The rear cover of a servo motor encloses its encoder and carries the signal receptacle on top. Z runs back from the motor's flat rear face, on the shaft axis; Y is up. Sizes in mm.

- Motor: M4 threads on a 92 circle, on the diagonals.
- Encoder: hangs in the cover by a flange 71.96 across, its back at Z 3, on three M3 screws on a 63 circle at 30°, 150° and 270°. Its front must stay 0.1 clear of the motor, which centres it on a register 50 across. Behind, it is 55 across and reaches Z 36.6.
- An O-ring of 1.5 cord round that flange seals against the motor, squeezed to 1.2.
- Receptacle, facing up, on a gasket squeezed to 0.8: flange 41.3 square, M3 screws at 31.8 pitch, barrel 31.75 by 6 deep, solder cups 4 below, then a folded harness.
- Room: Z up to 59, seat up to Y 100.
- Coolant splash; 20,000 a year.

A cup with a neck on its side is die cast in A380, with a slide for the neck's bore; the mouth is turned and the pad faced.

The cup is 76 mm across with a 2.7 mm wall. Its length of 43 mm leaves 3.7 mm behind the encoder and ends within 0.2 mm of the rear edge of the receptacle's flange, which is centred at Z 22.5. The pad stands at Y 54, so the solder cups end about 17 mm above the encoder and the harness can fold between. The neck's bore is 33 mm at the pad, to clear the barrel.

The mouth has two steps. One, 72 mm across and 3 mm deep, seats the encoder's flange and centres the cover on it, with three threaded bosses behind. The other, 1.2 mm deep, takes the O-ring. Only the cover's own rim meets the motor, so that depth alone sets the squeeze. Four ears on a 5 mm rim take the M4 screws.

CAD program (build123d, mm):

```python
"""Encoder housing."""

import math
from functools import cache
from build123d import *

def slope(degrees):
    return math.tan(math.radians(degrees))


def polar(radius, degrees):
    return (radius * math.cos(math.radians(degrees)), radius * math.sin(math.radians(degrees)))


SIDE = 130
STOCK = 0.6  # left on die castings where they are machined
DRAFT, CORE_DRAFT = 1.5, 3
ROOT_R = 0.8
DIAGONALS = (45, 135, 225, 315)
PITCH = {2.5: 0.45, 3: 0.5, 4: 0.7, 5: 0.8}
CLEAR = {2.5: 2.7, 3: 3.4, 4: 4.5, 5: 5.5}
GLAND_DEPTH = 1.2
GLAND_W = 2.15
SHELL_FLANGE = 41.3
SHELL_CORNER_R = 4
SHELL_PITCH = 31.8
SHELL_HOLES = [polar(SHELL_PITCH / math.sqrt(2), a) for a in DIAGONALS]
ENCODER_L = 43
ENCODER_D = 76
ENCODER_WALL = 2.7
CUP_DRAFT = 1.2
RIM_D, RIM_T, EAR_R, ENCODER_PCD = 82, 5, 5.5, 92
ENCODER_SCREWS = [polar(ENCODER_PCD / 2, a) for a in DIAGONALS]
NECK_AT, NECK_D, NECK_BLEND, PAD_TOP, PAD_T = 22.5, 37, 2, 54, 5.5
NECK_BORE = (33, 31.4)  # at the pad and at its inner end: clears the receptacle's barrel
THIRDS = (30, 150, 270)
BASE_D = 72
BASE_T = 3
BASE_PCD = 63
BASE_SCREWS = [polar(BASE_PCD / 2, a) for a in THIRDS]
BASE = (Align.CENTER, Align.CENTER, Align.MIN)
HANG = (Align.CENTER, Align.CENTER, Align.MAX)


def outline(points, plane=Plane.XY):
    """A closed figure through points; a third number rounds that corner."""
    if sum(a[0] * b[1] - b[0] * a[1] for a, b in zip(points, [*points[1:], points[0]])) < 0:
        points = points[::-1]
    with BuildSketch() as figure:
        Polygon(*[p[:2] for p in points], align=None)
        for radius in sorted({p[2] for p in points if len(p) == 3}):
            corners = [p[:2] for p in points if p[2:] == (radius,)]
            fillet([v for v in figure.vertices() if any(math.dist((v.X, v.Y), c) < 1e-4 for c in corners)], radius)
    return plane * figure.sketch.face()


def section(points):
    return outline(points, Plane.XZ)


def mirrored(points):
    """The points and their mirror images across the X axis, in one round."""
    return [*points, *[(p[0], -p[1], *p[2:]) for p in reversed(points)]]


def tapped(size, length, plane, points):
    """Blind threads, plain at the major diameter, with the tap drill's run-on and point below."""
    core, depth = size - PITCH[size], length + 2 * PITCH[size]
    with BuildPart() as hole:
        revolve(section([(0, 0), (size / 2, 0), (size / 2, -length), (core / 2, -length), (core / 2, -depth), (0, -depth - core / 2 * slope(20))]), Axis.Z)
    return [plane * Pos(p) * hole.part for p in points]


def facing_front(z):
    """The plane at z whose normal points to the front; X is kept, so Y is turned over."""
    return Plane((0, 0, z), x_dir=(1, 0, 0), z_dir=(0, 0, -1))


def turned_over(points):
    return [(x, -y) for x, y in points]


SHELL_THREAD = 6.5
HOUSING_MOUTH = [(BASE_D / 2 + GLAND_W, 0), (BASE_D / 2 + GLAND_W, GLAND_DEPTH), (BASE_D / 2 + 0.3, GLAND_DEPTH), (BASE_D / 2, GLAND_DEPTH + 0.3), (BASE_D / 2, BASE_T)]
PAD_PLANE = Plane((0, PAD_TOP, NECK_AT), x_dir=(0, 0, 1), z_dir=(0, 1, 0))  # where the receptacle stands
BASE_THREAD = 6


@cache
def housing_room():
    """The inside of the encoder housing, with three bosses for the base."""
    inside, end = ENCODER_D / 2 - ENCODER_WALL, ENCODER_L - ENCODER_WALL
    with BuildPart() as room:
        revolve(section([(0, -STOCK), (inside + 0.2, -STOCK), (inside - 1.1, end, 1.5), (0, end)]), Axis.Z)
        with BuildSketch(Plane.XY.offset(BASE_T - STOCK)):
            with PolarLocations(BASE_PCD / 2 + 3, 3, THIRDS[0]):
                SlotCenterToCenter(6, 6.2)
        extrude(amount=end, taper=-DRAFT, mode=Mode.SUBTRACT)
        fillet([e for e in room.edges(Select.NEW) if e.length > 20], ROOT_R)
    return room.part


@cache
def neck_pockets():
    """The front of the neck is cored from the joint face."""
    with BuildPart() as pockets:
        with BuildSketch(Plane.XY.offset(-STOCK)):
            with Locations((0, 45.8)):
                RectangleRounded(24, 10, 2)
        extrude(amount=4.5, taper=CORE_DRAFT)
        with Locations((-13, 42, -STOCK), (13, 42, -STOCK)):
            Cone(3.4, 2.8, 8, align=BASE)
    return pockets.part


@cache
def neck_bore():
    with BuildPart() as bore:
        with Locations(PAD_PLANE.offset(STOCK)):
            Cone(NECK_BORE[1] / 2, NECK_BORE[0] / 2, PAD_TOP / 2, align=HANG)
    return bore.part


@cache
def housing_pad():
    wide = SHELL_FLANGE / 2
    with BuildPart() as pad:
        plan = [(-NECK_AT - STOCK, wide + 0.8), (ENCODER_L - NECK_AT, wide - 0.1, SHELL_CORNER_R)]
        extrude(outline(mirrored(plan), PAD_PLANE.offset(STOCK)), -PAD_T - 2)
        split(bisect_by=Plane((0, PAD_TOP - PAD_T, NECK_AT + SHELL_PITCH / 2), z_dir=(0, 1, -slope(CUP_DRAFT))))
    return pad.part


@cache
def housing_casting():
    outside = ENCODER_D / 2
    with BuildPart() as casting:
        revolve(section([(0, 0), (outside, 0), (outside - ENCODER_L * slope(CUP_DRAFT), ENCODER_L, 1.5), (0, ENCODER_L)]), Axis.Z)
        with BuildSketch(Plane.XY.offset(-STOCK)) as rim:
            Circle(RIM_D / 2)
            with PolarLocations(ENCODER_PCD / 2 - 5, 4, DIAGONALS[0]):
                SlotCenterToCenter(10, 2 * EAR_R)
            fillet([v for v in rim.vertices() if abs(math.hypot(v.X, v.Y) - RIM_D / 2) < 0.01 and abs(v.Y) > 1], 2)
        extrude(amount=RIM_T + STOCK, taper=2.5)
        with BuildSketch(PAD_PLANE.offset(-2)):  # the neck runs on to the mouth, so that it leaves the die
            lean = (NECK_AT + STOCK) * slope(CUP_DRAFT)
            with BuildLine():
                Polyline((0, NECK_D / 2), (-NECK_AT - STOCK, NECK_D / 2 + lean), (-NECK_AT - STOCK, -NECK_D / 2 - lean), (0, -NECK_D / 2))
                ThreePointArc((0, -NECK_D / 2), (NECK_D / 2 - 0.5, 0), (0, NECK_D / 2))
            make_face()
        extrude(amount=-PAD_TOP / 2)
        fillet([e for e in casting.edges(Select.NEW) if e.bounding_box().max.Z > RIM_T + 1], NECK_BLEND)
        add(housing_pad())
        fillet([e for e in casting.edges(Select.NEW) if e.length > 15 and e.center().Y < PAD_TOP - 2 and e.bounding_box().max.Z > 2 * RIM_T], ROOT_R)
        add(housing_room(), mode=Mode.SUBTRACT)
        add(neck_bore(), mode=Mode.SUBTRACT)
        add(neck_pockets(), mode=Mode.SUBTRACT)
    return casting.part


with BuildPart() as housing:
    add(housing_casting())
    revolve(section([(0, -5), (SIDE, -5), (SIDE, 0), *HOUSING_MOUTH, (0, BASE_T)]), Axis.Z, mode=Mode.SUBTRACT)
    split(bisect_by=PAD_PLANE, keep=Keep.BOTTOM)
    with Locations(*ENCODER_SCREWS):
        Hole(CLEAR[4] / 2)
    add(tapped(3, BASE_THREAD, facing_front(BASE_T), turned_over(BASE_SCREWS)), mode=Mode.SUBTRACT)
    add(tapped(3, SHELL_THREAD, PAD_PLANE, SHELL_HOLES), mode=Mode.SUBTRACT)

result = housing.part
```
